A toy puppy needs a left ear that a child can turn by hand, from level to upright, and that stays where it is put. Its tip should reach about 50 mm from the pivot, and it should feel soft.

The datum is on the pivot axis at the ear's outer face, z pointing away from the head. The head's wall lies between z −5.5 and z −8.75, with a flat inner face. Its pivot hole is 6.5 mm across at the inner face and opens to 7.9 mm outside. A slot 5 mm wide runs forward from the hole to the shell's edge. The other half of the head closes that edge later, so the ear goes in sideways and no tool can reach it afterwards.

Children will pull and chew it. It must hold against a 90 N pull, as in the tension test of EN 71-1. 100,000 a year.

The ear must be soft, grip its hole and not pull out. One TPE moulding is meant to do all three without a screw. It is soft and it grips; that it won't pull out is still to be shown.

The peg is 7.2 mm across. It squeezes through the 5 mm slot, then sits 0.7 mm oversize at the hole's inner edge, and that grip holds the angle. Inside, a 14 mm flange about 3 mm thick bears on the flat face. Outside, a 12 mm shoulder ends at z −5.3 and keeps the blade off the head.

At 90 N the peg, cored 2.6 mm from its end, carries about 90/35 = 2.6 MPa. TPE will stretch noticeably at that, so the pull has to be tested.

The blade is 4.4 mm thick with rounded edges, and its tip stands about 49 mm from the pivot. A field 1.4 mm deep thins it to 3 mm, with a raised keyhole as decoration. A ring with a bar across it marks the pivot.

CAD program (CadQuery, mm):

```python
"""Left ear."""

import math
import cadquery as cq

DRAFT = 0.8  # degrees, on the peg's core
EAR_T = 4.4
EAR_PEG = 7.2
EAR_FLANGE = 14
EAR_SEAT = -8.8
EAR_END = -11.8
EAR = [(-17.5, 1.5), (-15.5, 9), (-9, 17.5), (3, 26.5), (18, 31.5), (33, 31.5), (40, 28), (41, 20), (35.5, 10.5), (27.5, 2), (21, -7), (10.5, -12.3), (-1, -13.7), (-9, -12), (-15.5, -6)]
EAR_FIELD = [(-4, 13.5), (1.5, 20), (12, 26), (24, 28.5), (33, 28), (37, 23.5), (34, 15), (26.5, 6.5), (21, -1), (17, -5.5), (10, -7.5)]
EAR_KEY, EAR_DISH = (21, 17.5), 1.4


def turned(point, degrees):
    c, s = math.cos(math.radians(degrees)), math.sin(math.radians(degrees))
    return point[0] * c - point[1] * s, point[0] * s + point[1] * c


def rod(start, diameter, length, draft):
    """A round boss or hole; with draft in degrees it grows along its way."""
    grow = length * math.tan(math.radians(draft))
    return cq.Workplane(obj=cq.Solid.makeCone(diameter / 2, diameter / 2 + grow, length, cq.Vector(*start)))


def block(start, width, depth, length, draft, x_dir):
    """A square boss or pocket, centred on start; with draft it grows along its way."""
    plane = cq.Plane(origin=start, xDir=x_dir, normal=(0, 0, 1))
    return cq.Workplane(plane).rect(width, depth).extrude(length, taper=-draft)


def make_left_ear():
    field = (
        cq.Workplane("XY")
        .spline(EAR_FIELD)
        .lineTo(0, 0)
        .close()
        .extrude(-EAR_DISH)
        .cut(cq.Workplane("XY").circle(10.3).extrude(EAR_DISH, both=True))
    )
    ear = (
        cq.Workplane("XY")
        .spline(EAR, periodic=True, makeWire=True)
        .extrude(-EAR_T)
        .edges(">Z")
        .fillet(2)
        .edges("<Z")
        .fillet(1.2)
        .cut(field)
    )

    # a raised keyhole
    ear = ear.union(rod((*EAR_KEY, -EAR_DISH), 12, 1, -30))
    ear = ear.union(block((EAR_KEY[0] * 0.6, EAR_KEY[1] * 0.6, -EAR_DISH), 17, 6, 0.9, -30, (*EAR_KEY, 0)))

    # a ring with a bar across it
    ear = ear.union(rod((0, 0, 0), 15.6, 0.8, -35))
    ear = ear.cut(rod((0, 0, -0.5), 9.6, 1.5, 25))
    ear = ear.union(block((0, 0, -0.5), 11, 3, 1, -25, (*turned((1, 0), -58), 0)))

    # shoulder, peg and flange
    r, z = EAR_PEG / 2, -EAR_T
    peg = (
        cq.Workplane("XZ")
        .polyline([(0, z + 1), (6, z + 1), (6, z - 0.9), (r, z - 0.9), (r, EAR_SEAT), (EAR_FLANGE / 2, EAR_SEAT), (EAR_FLANGE / 2 - 0.3, EAR_END), (0, EAR_END)])
        .close()
        .revolve(360, (0, 0, 0), (0, 1, 0))
    )
    return ear.union(peg).cut(rod((0, 0, EAR_END), 2.6, 8, -DRAFT))


result = make_left_ear()
```
